Inside a robot's wrist, two equal spur gears stand 81 mm apart and must turn the same way. Design the gear between them.

Heights count along its fixed pin, from the shoulder on which the bearing's inner ring rests.
- Both gears: module 1.5, 27 teeth, 20° pressure angle, teeth from -2 to 10. The pin stands midway.
- Bearing: 12 x 28 x 8, from 0 to 8, kept on the pin by a circlip. The pin's shoulder is 16 across.
- Two steel flanges, 62 across and centred on the neighbouring gears' axes, have their faces at -8, give or take 0.3 for the shims under them.
- The housing's cover begins at 15.

Torque is 4.2 N m, 8.3 at peak, in both directions, at up to 4,800 rpm in grease. There is no room for another retaining ring. 60 a year.

With 40.5 mm to each neighbour, the idler gets the same 27 teeth of module 1.5, over the same 12 mm of width. At peak a tooth carries 8.3 / 0.02025 = 410 N, or roughly 65 MPa at its root. Both meshes push the same way, so the bearing sees 820 N.

It is turned and hobbed from 16MnCr5, then case-hardened and honed, because each tooth is loaded on both flanks and runs fast.

The bearing's outer ring is pressed into the 28 bore against a shoulder with a 25 hole. Under the teeth 4.4 mm of rim is left, nearly three modules.

The shoulder stops the gear from creeping off the bearing one way. For the other way I extend a hub, 30 across, to -7.5. It runs 0.5 mm, and with the thickest shims still 0.2 mm, from the two flanges, which reach to within 9.5 mm of the pin's axis, so they catch it if the press fit ever slips.

CAD program (CadQuery, mm):

```python
"""Idler. The pin's shoulder, from which the brief counts heights, lies at z = 87 here; up is the same."""

import math
import cadquery as cq

THINNING = 0.02
TIGHT = 0.01  # interference of the one ring of a ball bearing that is pressed; its other ring slides in its seat


def polar(r, angle):
    return r * math.cos(math.radians(angle)), r * math.sin(math.radians(angle))


def tooth_half_angle(module, count, r, thinning=THINNING):
    """Half the angle that an involute tooth of 20 degrees spans at radius r."""
    base = module * count / 2 * math.cos(math.radians(20))
    involute = lambda a: math.tan(a) - a
    return (math.pi / 2 - thinning) / count + involute(math.radians(20)) - involute(math.acos(min(base / r, 1)))


def tooth_gaps(m, count, low, high):
    """The gaps of a spur gear; the first tooth stands on +x."""
    root, tip = m * (count / 2 - 1.25), m * (count / 2 + 1.1)
    start = max(root, m * count / 2 * math.cos(math.radians(20)))
    flank = [polar(r, 180 / count - math.degrees(tooth_half_angle(m, count, r))) for r in (start, 0.6 * start + 0.4 * tip, tip)]
    foot = polar(root, math.degrees(math.atan2(flank[0][1], flank[0][0])))
    other = [(x, -y) for x, y in flank]
    one = (
        cq.Workplane("XY", origin=(0, 0, low))
        .moveTo(*flank[0])
        .threePointArc(flank[1], flank[2])
        .lineTo(tip + m, 0)
        .lineTo(*other[2])
        .threePointArc(other[1], other[0])
        .lineTo(foot[0], -foot[1])
        .lineTo(*foot)
        .close()
        .extrude(high - low)
        .val()
    )
    return cq.Workplane("XY").polarArray(0, 180 / count, 360, count).eachpoint(lambda place: one.moved(place))


module, count, low, high = 1.5, 27, 85, 97

hub, tip = 30 / 2, module * (count + 2) / 2
bore, seat = 25 / 2, (28 - TIGHT) / 2
edge = 0.4  # the two steel flanges under its hub keep the gear from creeping off its bearing

section = [
    (bore + edge, 79.5),
    (hub - edge, 79.5),
    (hub, 79.5 + edge),
    (hub, low),
    (tip - edge, low),
    (tip, low + edge),
    (tip, high - edge),
    (tip - edge, high),
    (seat + edge, high),
    (seat, high - edge),
    (seat, 87),
    (bore + edge, 87),
    (bore, 87 - edge),
    (bore, 79.5 + edge),
]

piece = cq.Workplane("XZ").polyline(section).close().revolve(360, (0, 0, 0), (0, 1, 0))

result = piece.cut(tooth_gaps(module, count, low, high))
```
